Behind the robot's aisle in a rack tape library stands a cross wall, with three tape drives behind it. Measure x from the middle, z from the case's underside and depth from the wall's front face. The case is 441 mm wide inside, its floor's top is at z = 2 and its cover at 131.7.

Tapes 105.4 x 21.5 mm pass through to the drives with their undersides at z = 15.3, 58.3 and 101.3. The hook that pulls them back out is 112.4 mm wide and dips 1.5 mm below the tape. On the front face, flat, sit two lift tracks (M3 at x = 75.8 and -90.8, z = 21.3 and 111.3) and a cable reel (M3 at x = -152, z = 19.3 and 113.3). A circuit board stands 8 mm behind, on posts at x = 100 and 180, z = 14, 66.3 and 119. Power supplies behind x = 120 to 195 need air. Cables pass through grommets for 8 mm holes at x = -200, z = 70 and x = -152, z = 66.3. Others go straight through the wall to the board's plugs at x = 108, z = 32 and x = 200, z = 70. The bottom cover is screwed to the front face (M3 at x = 66 and -66, z = 9). Two tongues of the top cover hook through the wall above the top tape, at x = 38 to 58 on both sides of the middle and down to z = 124.7. Each side of the case has rivet holes at depth 10 (z = 22) and 38 (z = 34 and 103), and the floor has screws at x = 180 and -180, depth 8. The lift can load the wall with 31 N. We build 3,000 a year.

This wall is mostly a hole pattern, so it is 1 mm galvanised steel, punched on a turret and bent. The three windows are 120 x 28.5 mm. They leave 3.8 mm beside the hook, 4 mm below the tape and 3 mm above it, and strips of 14.5 mm remain between them. In the top window the cover's tongues take 1.1 mm of the height, so 1.9 mm is left above the tape there.

Threads in 1 mm sheet would be too short, so the M3 holes are extruded into collars. Those in the wall's face all rise to the rear, which keeps the front flat for the tracks and the reel. The board's posts press into plain 4.2 mm holes.

Both ends turn back 46 mm along the case's sides, where rivets hold them, and feet turn back onto the floor for a screw each. These bends stiffen the sheet and take the lift's 31 N into the case. Two flanges at the top turn forward under the cover. A field of 8 x 14 square holes, 5 mm wide, feeds air to the supplies.

The part in FreeCAD (millimetres):

```python
"""Mid wall. Its front face is at y = 610 and y runs to the rear; x runs to the right, seen from the front."""

import math

import FreeCAD as App
import Part
from FreeCAD import Vector

T = 1
TUB_T = 2
COVER_T = 0.8
HEIGHT = 132.5
SIDE = 222.5
CEILING, MID_Z, INNER = HEIGHT - COVER_T, HEIGHT / 2, SIDE - TUB_T
WALL_Z = (TUB_T + 2 * T, CEILING - 2 * T)
SEAM = 604
MID_WALL = 610
RIVET_HOLE = 3.1
STANDOFF_D = 4.2
SIDES = (1, -1)
MID_RIVETS = [(620, 22), (648, 34), (648, 103)]
MID_FEET = [(180, 618)]
COVER_SCREWS = [(s * 66, 9) for s in SIDES]
CART_H = 21.5
SHAFT_X = 83.3
TRACK_SCREWS = [(-7.5, s * 45) for s in SIDES]
SPOOL_AT = (-152, MID_Z)
SPOOL_EARS = 47
BAY_PITCH = 43
BAYS = [TUB_T + k * BAY_PITCH for k in range(3)]
SLEDS = [z + 0.3 for z in BAYS]
DRIVE_SLOT = 12
PORT_X, PORT_Z = 60, (T + DRIVE_SLOT - 4, T + DRIVE_SLOT + CART_H + 3)  # the mid wall's window in front of each drive
BACKPLANE_SCREWS = [(x, z) for x in (100, 180) for z in (14, MID_Z, 119)]
BACKPLANE_PLUGS = {"panel": (108, 32), "right latch": (200, 70), "robot": (86, 50), "left latch": (86, 92)}
CABLE_HOLES = [(-200, 70), SPOOL_AT]
GROMMET_HOLE = 8

X_AXIS, Y_AXIS, Z_AXIS = Vector(1, 0, 0), Vector(0, 1, 0), Vector(0, 0, 1)


def pins(axis, length, d, points):
    return [Part.makeCylinder(d / 2, length, p, axis) for p in points]


def on_wall(places):
    return [Vector(x, MID_WALL, z) for x, z in places]


def wall_holes(d, places):
    return pins(Y_AXIS, T, d, on_wall(places))


def collars(body, axis, points):
    """Extruded M3 collars that rise along the axis from a sheet whose other face is at the points."""
    length = T + 1.1
    return body.fuse(pins(axis, length, 3 + T, points)).cut(pins(axis, length, 3, points))


def rounded_block(half_width, front, radius):
    """Block from the front to the rear edge of the side flanges, with its two upright front edges rounded."""
    block = Part.makeBox(
        2 * half_width, 656 - front, WALL_Z[1] - WALL_Z[0], Vector(-half_width, front, WALL_Z[0])
    )
    edges = [
        e
        for e in block.Edges
        if all(abs(v.Y - front) < 1e-6 for v in e.Vertexes)
        and abs(e.Vertexes[0].X - e.Vertexes[1].X) < 1e-6
    ]
    return block.makeFillet(radius, edges)


def bent_flange(way, y, z, wall_end, tip):
    """Flange bent about the line at y, z: forward at the top (way 1) or back at the bottom (way -1)."""

    def at(radius, degrees):
        a = math.radians(degrees)
        return Vector(117, y + way * radius * math.cos(a), z + way * radius * math.sin(a))

    outer = Part.Arc(at(2 * T, 0), at(2 * T, 45), at(2 * T, 90)).toShape()
    sheet = Part.makePolygon([
        at(2 * T, 90),
        Vector(117, tip, z + way * 2 * T),
        Vector(117, tip, z + way * T),
        at(T, 90),
    ])
    inner = Part.Arc(at(T, 90), at(T, 45), at(T, 0)).toShape()
    root = Part.makePolygon([
        at(T, 0),
        Vector(117, y + way * T, wall_end),
        Vector(117, y + way * 2 * T, wall_end),
        at(2 * T, 0),
    ])
    profile = Part.Wire([outer] + sheet.Edges + [inner] + root.Edges)
    return Part.Face(profile).extrude(Vector(208 - 117, 0, 0))


TRACK_HOLES = [(s * SHAFT_X + x, MID_Z + z) for s in SIDES for x, z in TRACK_SCREWS]
SPOOL_SCREWS = [(SPOOL_AT[0], SPOOL_AT[1] + s * SPOOL_EARS) for s in SIDES]

# Wall with its two side flanges
inside = rounded_block(INNER - T, MID_WALL + T, T)
wall = rounded_block(INNER, MID_WALL, 2 * T).cut(inside)

# Top flanges bend forward, feet bend back
top_flange = bent_flange(1, MID_WALL - T, WALL_Z[1], 120, SEAM - 8)
foot = bent_flange(-1, MID_WALL + 2 * T, WALL_Z[0], 20, MID_WALL + T / 2 + 14)
for flange in (top_flange, foot):
    wall = wall.fuse([flange, flange.mirror(Vector(0, 0, 0), X_AXIS)])

wall = wall.cut(pins(X_AXIS, 2 * SIDE, RIVET_HOLE, [Vector(-SIDE, y, z) for y, z in MID_RIVETS]))
wall = collars(wall, Z_AXIS, [Vector(s * x, y, TUB_T) for s in SIDES for x, y in MID_FEET])
wall = collars(wall, Y_AXIS, on_wall(TRACK_HOLES + COVER_SCREWS + SPOOL_SCREWS))
wall = wall.cut(wall_holes(STANDOFF_D, BACKPLANE_SCREWS))
wall = wall.cut(wall_holes(GROMMET_HOLE, CABLE_HOLES))
wall = wall.cut(wall_holes(18, [BACKPLANE_PLUGS[p] for p in ("panel", "right latch")]))

# Drive windows, and the grille in front of the circuit board
windows = [
    Part.makeBox(2 * PORT_X, T, PORT_Z[1] - PORT_Z[0], Vector(-PORT_X, MID_WALL, z + PORT_Z[0]))
    for z in SLEDS
]
grille = [
    Part.makeBox(5, T, 5, Vector(145 + (i - 3.5) * 6.5 - 2.5, MID_WALL, MID_Z + (k - 6.5) * 6.5 - 2.5))
    for i in range(8)
    for k in range(14)
]
wall = wall.cut(windows + grille)

result = wall.removeSplitter()
Part.show(result)
```
